- Job: the top of a welded pedestal, on which a welding robot's base stands.
- Below: four upright walls, 8 mm thick, form a box 460 mm square outside. They are welded to this part and, at the bottom, to a floor plate of 476 × 580 mm. That plate has a 380 mm square opening in its middle and, outside the box, four 26 mm anchor holes.
- Above, from the centre: the robot's foot, 430.5 × 370 mm, held by M16 screws at 386 × 326 mm that reach 17 mm below its underside. Two 12 mm pins stand on the long centre line, 185 mm either side, and go 13 mm deep.
- The foot needs a flat seat after all welding is done.
- Loads: 3,000 Nm of tilting, and 4,500 Nm of twist when the robot strikes its stop.
- Environment: dry shop, spatter and dust.
- Quantity: 1,200 a year.

Welding heat will pull any plate out of flat, so the seat has to be cut afterwards. I take 25 mm S235, which welds well, laser cut to 476 mm square. That leaves 8 mm outside the walls for a fillet weld.

After welding, a band 390 mm wide is milled down to 22 mm. It clears the 370 mm foot by 10 mm a side, and the rest stays as rolled. Then the four M16 threads, tapped through, and the two reamed pin holes are made in one jig, so they agree with each other. For milling, the pedestal is bolted to the table through the floor plate's anchor holes. The four 7 mm holes outside the band were drawn for this, but they lie 210 mm from the centre line, over solid floor plate, so no screw reaches the table through them. They can be left out.

If the pins alone took the twist, each would carry 4,500 / 0.37 = 12.2 kN. On 12 × 13 mm of plate that is 78 MPa, well inside S235. Tilting is worst about a diagonal, where one screw takes 3,000 / 0.498 = 6.0 kN. The middle has a 180 mm opening. Paint goes on last, with the seat masked.

CAD program (OpenSCAD, mm):

```openscad
// Top plate.

$fn = 96;

eps = 0.1;

function grid(dx, dy) = [for (s = [[1, 1], [-1, 1], [-1, -1], [1, -1]]) [s[0] * dx / 2, s[1] * dy / 2]];

STOCK = 3;  // milled off the band under the foot
FIXTURE_D = 7;  // the four holes outside the milled band
PEDESTAL_W = 476;
CORNER_R = 12;
TOP_PLATE_T = 22;
TOP_FACE_W = 390;  // the band under the foot is milled flat after welding
MIDDLE_D = 180;
FOOT_BOLTS = grid(386, 326);
FOOT_BOLT_D = 16;
FOOT_PINS = [[185, 0], [-185, 0]];
FOOT_PIN_D = 12;
FOOT_PIN_SUNK = 13;

module panel(width, height, radius) {
    offset(r = radius)
        square([width - 2 * radius, height - 2 * radius], center = true);
}

module through_holes(points, d) {
    for (p = points)
        translate([p[0], p[1], -eps])
            cylinder(d = d, h = TOP_PLATE_T + STOCK + 2 * eps);
}

// A blind reamed hole down from z = 0, with the drill's point under it.
module reamed_hole(d, depth) {
    r = d / 2;
    core = r - 0.04;
    deep = depth + 1.5;  // how deep the drill's full diameter goes
    rotate_extrude()
        polygon([
            [0, -deep - 0.6 * core], [core, -deep], [core, -depth],
            [r, -depth], [r, eps], [0, eps]
        ]);
}

difference() {
    linear_extrude(TOP_PLATE_T + STOCK)
        panel(PEDESTAL_W, PEDESTAL_W, CORNER_R);

    // the milled band
    translate([-PEDESTAL_W / 2 - eps, -TOP_FACE_W / 2, TOP_PLATE_T])
        cube([PEDESTAL_W + 2 * eps, TOP_FACE_W, STOCK + eps]);

    through_holes([[0, 0]], MIDDLE_D, $fn = 240);
    through_holes(FOOT_BOLTS, FOOT_BOLT_D);

    for (p = FOOT_PINS)
        translate([p[0], p[1], TOP_PLATE_T])
            reamed_hole(FOOT_PIN_D, FOOT_PIN_SUNK);

    through_holes(grid(120, TOP_FACE_W + 30), FIXTURE_D);
}
```
